- Closes the back of a stepper motor, carries its rear bearing and lets the leads out.
- Datum: the stator's rear face on the shaft's axis; depths run to the rear.
- Stator: 56.6 mm square with scalloped corners and a 35 mm bore. The rotor runs 0.1 mm inside it and ends 3 mm short of the rear face. Windings stand 3.5 mm out, from 19.2 to 23.6 mm off the axis across flats.
- Bearing 10 x 26 x 8 mm with a shield on both sides, from 0 to 8 mm, then 1 mm for a spring washer. The shaft ends at 8.5 mm.
- Four M3 tie screws arrive from the front at (15.5, 25) and its quarter turns, and reach 9 mm in. They hold the motor together.
- Leads: four in a flat row, 5.2 mm deep, leaving toward -x through a rubber grommet with a neck 11 mm wide and 8.5 mm high, put in from the stator's side.
- Room behind: 20 mm.
- 3,000 a year, dry and dusty room.

Everything that needs accuracy faces the stator, so the cap is die cast in A380 and machined from that side in one set-up. This keeps the 26 mm bearing seat true to the 34.98 mm spigot that enters the stator's bore, and with it the 0.1 mm air gap.

The seat is 9 mm deep: 8 mm of bearing and 1 mm of washer. The cap is 11 mm thick, which leaves 2 mm behind the seat. An 11 mm hole opens the middle.

The tie screws need no nuts. They turn into M3 threads through the cap and engage 9 mm of them, three times their diameter.

The notch for the grommet is 11 mm wide and 8.5 mm deep, and open toward the stator. The grommet drops in with its leads already threaded, and the stator shuts it in.

Draft is 1° outside and 3° in the windings' room.

The model, in CadQuery:

```python
"""Rear cap. The stack's face is z = 0; the leads leave through a notch toward -x."""

import math
import cadquery as cq

EDGE = 0.3  # broken edges
FRAME = 57
REAR_CAP = 11
STACK_SIZE, SCALLOP, SCALLOP_RADIUS, RIB_RADIUS = 56.6, 18.5, 5, 2
TIE_AT = (15.5, 25)
SHAFT_HOLE = 11
OUTER_DRAFT, INNER_DRAFT, CAST_STOCK = 1, 3, 0.5
CAP_WALL, CAP_ROOM, CAST_RADIUS = 2.5, 25, 1  # the room is an octagon of that apothem
MOTOR_BEARING = (10, 26, 8)  # 6000
WASHER_GAP = 1
STATOR_BORE = 35
SPIGOT = 1.5
SPIGOT_FIT = 0.02
REAR_SEAT = MOTOR_BEARING[2] + WASHER_GAP
GROMMET_NECK = 11
NECK_HEIGHT = REAR_CAP - CAP_WALL


def slope(degrees):
    return math.tan(math.radians(degrees))


def turned(profile):
    """A solid of revolution about z from (radius, z) corners."""
    return cq.Workplane("XZ").polyline(profile).close().revolve(360, (0, 0), (0, 1))


def quarters(x, y):
    return [(x, y), (-y, x), (-x, -y), (y, -x)]


TIES = quarters(*TIE_AT)


def motor_outline(size):
    """The square with its four scalloped corners."""
    half, notch = size / 2, SCALLOP + (size - STACK_SIZE) / 2
    corner = [quarters(half, notch), quarters(notch, notch), quarters(notch, half)]
    points = [places[k] for k in range(4) for places in corner]
    return (
        cq.Sketch()
        .polygon(points + points[:1])
        .vertices()
        .filter(lambda v: abs(abs(v.X) - abs(v.Y)) < 0.01)
        .fillet(SCALLOP_RADIUS)
        .reset()
        .vertices()
        .filter(lambda v: max(abs(v.X), abs(v.Y)) > half - 0.01)
        .fillet(RIB_RADIUS)
        .reset()
    )


def cap_room(depth):
    """What the die's core takes out of a cap for the coils, from the boss's end up to the floor at z = depth."""
    boss, top = STATOR_BORE / 2 + 0.4, SPIGOT + CAST_STOCK
    lean = slope(INNER_DRAFT)
    widening = (depth + top) * lean
    corner = (CAP_ROOM + top * lean) / math.cos(math.radians(22.5))
    angles = [math.radians(22.5 + 45 * k) for k in range(8)]
    points = [(corner * math.cos(a), corner * math.sin(a)) for a in angles]
    mouth = cq.Sketch().polygon(points + points[:1]).vertices().fillet(3 + widening).reset()
    return (
        cq.Workplane("XY", origin=(0, 0, -top))
        .placeSketch(mouth)
        .extrude(depth + top, taper=INNER_DRAFT)
        .cut(turned([(0, -top), (boss, -top), (boss + widening, depth), (0, depth)]))
        .faces(">Z")
        .edges()
        .fillet(CAST_RADIUS)
    )


def cap_boss(depth):
    """Metal for the bearing boss, which stands out from the stack's face."""
    top = SPIGOT + CAST_STOCK
    return cq.Workplane("XY", origin=(0, 0, -top)).circle(CAP_ROOM - 3).extrude(depth + top)


def cap_cuts(seat):
    """What is machined from a cap's inner side: the stack's face, the spigot and the bearing's seat."""
    spigot, r, c = (STATOR_BORE - SPIGOT_FIT) / 2, MOTOR_BEARING[1] / 2, EDGE
    return turned([(0, -SPIGOT - 1), (FRAME, -SPIGOT - 1), (FRAME, 0),
                   (spigot, 0), (spigot, c - SPIGOT), (spigot - c, -SPIGOT),
                   (r + c, -SPIGOT), (r, c - SPIGOT), (r, seat), (0, seat)])


def rear_cap_casting():
    s = CAST_STOCK
    return (
        cq.Workplane("XY", origin=(0, 0, -s))
        .placeSketch(motor_outline(STACK_SIZE))
        .extrude(REAR_CAP + s, taper=OUTER_DRAFT)
        .faces(">Z")
        .edges()
        .fillet(0.6)
        .union(cap_boss(1))
        .cut(cap_room(REAR_CAP - CAP_WALL))
    )


notch = (
    cq.Workplane("XY")
    .box(7, GROMMET_NECK, NECK_HEIGHT, centered=(True, True, False))
    .translate((-CAP_ROOM - 1.5, 0, 0))
)
holes = (
    cq.Workplane("XY", origin=(0, 0, -SPIGOT - 1))
    .circle(SHAFT_HOLE / 2)
    .pushPoints(TIES)
    .circle(1.5)
    .extrude(REAR_CAP + SPIGOT + 2)
)

result = rear_cap_casting().cut(cap_cuts(REAR_SEAT)).cut(holes).cut(notch)
```
